A small nut has to sit inside a ring-shaped T-slot and clamp a switch mount anywhere round it. All radii are from the shaft axis.

The slot's mouth is 3.6 wide along the shaft. Behind it the two plastic lips have an inner radius of 10.2, and the track is 8 long along the shaft. Each lip belongs to a cover of its own, and the nut is put in before the second cover closes the slot. A plastic sleeve fills the middle up to radius 6. The mount's two prongs pass through the mouth, down to radius 8.6, with 5.3 between them; they keep the nut from turning.

An M2.5 x 8 screw comes in radially, its head seated at radius 15. It is loosened and tightened by hand for years and must not strip or bite into the lips. Two per actuator, 10,000 a year.

Seen along the shaft, the shape can be the same from end to end, which is what a powder press makes well; at 10,000 a year a die costs less than milling a piece this small. Sintered stainless gives a thread that lasts and does not rust.

The outer face has the lips' own radius, 10.2, so it lies flat on the plastic instead of digging in with two edges. It is 7.5 long in the 8 mm track and covers about 1.95 of each lip. A width of 5 leaves 0.3 between the prongs.

The inner face lies at radius 7. The 8 mm screw ends there too, so the full 3.2 mm of thread is used and the tip stays 1 mm off the sleeve. The thread is drilled and tapped after sintering, since it lies across the pressing direction. The edges along the shaft are rounded 0.3.

The model, in OpenSCAD:

```openscad
// Holding block.

$fn = 96;

M25 = 2.5;
LEAD_IN = 0.3;
TRACK_R = 10.2;
// holding block
NUT_W = 5;
NUT_L = 7.5;
NUT_UNDER = 7;
eps = 0.01;

// The holding block seen along the shaft; its back has the radius of the covers' lips.
module holding_block_section() {
    offset(r = LEAD_IN) offset(delta = -LEAD_IN)
        intersection() {
            translate([-NUT_W / 2, NUT_UNDER]) square([NUT_W, TRACK_R]);
            circle(TRACK_R, $fn = 360);
        }
}

difference() {
    rotate([90, 0, 0])
        linear_extrude(NUT_L, center = true) holding_block_section();
    cylinder(h = TRACK_R + eps, r = M25 / 2);
}
```
